- Connects a 125 mm extraction hose to a router's dust ducts. The hose slips over it and is held by a band clamp.
- It stands on flat steel sheet, 2 to 6 mm thick, round a hole of 121.
- Wood dust and chips flow through it, in either direction.
- Some of these joints ride on moving parts, so the hose tugs at them.
- Six in each machine, 1800 a year: five on the dust ducts, and one for the suction hose on the vacuum manifold's outlet, a 4 mm steel plate with a hole of 100.

Hose and hole leave only the length open. A ring of thin S235 tube, 125 outside with a 2 mm wall, has a bore of 121, the same as the hole in the dust ducts. Chips therefore meet no step at the sheet, whichever way the air goes. Those that come from the hose do meet the tube's free end, a step of 2 mm all round, but the air carries them over it. The vacuum manifold's hole is smaller than the bore, which does no harm, as no chips pass there.

I saw it 50 long. That leaves room for the band clamp well clear of the weld at the foot. Steel lets it be welded to the sheet all round, so the joint is tight and takes the hose's tug without screws in the air stream.

There is no bead and no flange. Both ends are square, so it can't be fitted the wrong way round. It is tumbled to take off the saw burr and painted with the piece it is welded to.

The model, in build123d:

```python
"""Duct spigot."""

from build123d import *

SKIN = 2  # the tube's wall
DUCT_D, DUCT_L = 125, 50  # spigot for 125 mm extraction hose
DUCT_HOLE = DUCT_D - 2 * SKIN
UP = Plane.XY
STANDING = (Align.CENTER, Align.CENTER, Align.MIN)


def at(x=0, y=0, z=0, facing=UP):
    return Location(Plane(origin=(x, y, z), x_dir=facing.x_dir, z_dir=facing.z_dir))


def level(points, z, facing=UP):
    return [at(x, y, z, facing) for x, y in points]


def barrel(d, z0, z1, points=((0, 0),), mode=Mode.ADD):
    with Locations(*level(points, z0)):
        Cylinder(d / 2, z1 - z0, align=STANDING, mode=mode)


with BuildPart() as spigot:
    barrel(DUCT_D, 0, DUCT_L)
    barrel(DUCT_HOLE, 0, DUCT_L, mode=Mode.SUBTRACT)

result = spigot.part
```
